This part hangs a bought thruster under the tip of a floating robot's arm, and anchors the bolts that run down through the arm.

Datum: the tip's centre on the part's top face; x outward, y across, z up.
- Thruster foot: 30 mm square, facing up at z = -40, centred on x = y = 0. It has four M3 threads, 8 deep, on a 19 mm square. Its screws must go in from above.
- Three M6 bolts, of stainless steel like the thruster's screws, come down: at (29, ±30) to z = -12.4, and a lifting eye's at (-13, 0) to z = -14. Each stands in a sleeve with a 9.8 mm spigot that enters 3 mm.
- Peak thrust is 52 N along y, at z = -93. The eye lifts with 135 N.
- A round float, 116 across, rests on top.
- Always under water, often salt. Twenty a year.

Thrust acts 93 mm below the top, so 52 N makes 4.8 N m, or 81 N in each of the two outer bolts. The threads must hold that and the eye's 135 N for years under water. Plastic threads would creep; aluminium milled from a block and anodised doesn't. But in salt water bare stainless bolts and screws would corrode it wherever the anodising is worn, first of all in the threads, and seize there. So the M6 threads and the seats of the M3 screws are coated with an insulating jointing paste at assembly, and again each time a bolt or screw has been out. The paste is free of solvent, which could crack the thruster's polycarbonate foot.

A 12 mm plate spans the three bolts. Its 10 mm seats, 3 deep, locate the sleeves and leave 9 mm of M6 thread at the outer bolts.

From it a 36 x 32 mm strut goes down to the foot. It sits 2 mm inboard of the thruster's centre, to keep metal round the eye bolt's thread, which reaches 18 mm down. Four 6.5 mm bores run down the strut to a 6 mm floor, so short M3 screws go in from above. The plate's corners have 9 mm radii, and its faces and the strut's foot 0.4 mm chamfers, which help the coating to hold.

CAD program (OpenSCAD, mm):

```openscad
// Thruster bracket. A plate under the tip float, and a strut down to the thruster's foot

$fn = 96;
eps = 0.01;

CLEAR_M3 = 3.4;
PLATE_T = 8;
TIP_U = 452;
CELL_PITCH = 24;
POST_U = 367;
EYE_U = POST_U + 3 * CELL_PITCH;
TIP_BOLTS = [[481, -30], [481, 30]];
BRACKET_BOLTS = [[EYE_U, 0], each TIP_BOLTS];
FLOAT_T = 50;
SLEEVE_SEAT_D = 10;
SLEEVE_SEAT_DEPTH = 3;  // in the thruster's bracket
FLOAT_Z = -PLATE_T - FLOAT_T;
LOWER_Z = FLOAT_Z - PLATE_T;
TIP_FLOAT_T = 40;
TIP_FLOAT_Z = LOWER_Z - TIP_FLOAT_T;
THRUSTER_Z = -199;
FOOT_Z = 53;
FOOT_HOLES = [for (x = [-9.5, 9.5], y = [-9.5, 9.5]) [x, y]];  // thruster foot: four M3 on a 19 mm square
BRACKET_T = 12;
BRACKET_H = TIP_FLOAT_Z - THRUSTER_Z - FOOT_Z;
BRACKET_LOBE_R = 9;
BRACKET_CHAMFER = 0.4;  // round both faces of the plate and round the strut's foot
STRUT_U = 450;
STRUT_SIZE = [36, 32];
STRUT_CORNER = 6;
STRUT_FLOOR = 6;
STRUT_BORE_D = 6.5;
EYE_TAP_DEPTH = 18;
EYE_DRILL_DEPTH = 22;

module bracket_outline() {
    back = STRUT_U - STRUT_SIZE[0] / 2 - TIP_U;
    front = TIP_BOLTS[0][0] + BRACKET_LOBE_R - TIP_U;
    side = TIP_BOLTS[1][1] + BRACKET_LOBE_R;
    polygon([[back - 3, -20], [22, -side], [front, -side], [front, side], [22, side], [back - 3, 20]]);
}

// A convex outline with corners of radius r, from z = 0 down, chamfered at both ends
module chamfered_block(h, r) {
    hull() {
        translate([0, 0, -h + BRACKET_CHAMFER])
            linear_extrude(h - 2 * BRACKET_CHAMFER)
                offset(r = r) offset(delta = -r) children();
        translate([0, 0, -h])
            linear_extrude(h)
                offset(r = r - BRACKET_CHAMFER) offset(delta = -r) children();
    }
}

// A bore from the top face down
module bore(d, depth) {
    translate([0, 0, -depth]) cylinder(d = d, h = depth + eps);
}

difference() {
    union() {
        chamfered_block(BRACKET_T, BRACKET_LOBE_R) bracket_outline();
        // The strut's upper end lies inside the plate
        translate([STRUT_U - TIP_U, 0, 0])
            chamfered_block(BRACKET_H, STRUT_CORNER) square(STRUT_SIZE, center = true);
    }
    // The M3 screws' seats and the M6 threads get solvent-free insulating paste at assembly
    for (p = FOOT_HOLES) translate(p) {
        bore(CLEAR_M3, BRACKET_H + eps);
        bore(STRUT_BORE_D, BRACKET_H - STRUT_FLOOR);
    }
    for (p = BRACKET_BOLTS) translate([p[0] - TIP_U, p[1], 0])
        bore(SLEEVE_SEAT_D, SLEEVE_SEAT_DEPTH);
    for (p = TIP_BOLTS) translate([p[0] - TIP_U, p[1], 0])
        bore(6, BRACKET_T + eps);
    translate([EYE_U - TIP_U, 0, 0]) {
        bore(6, EYE_TAP_DEPTH);
        bore(5, EYE_DRILL_DEPTH);
    }
}
```
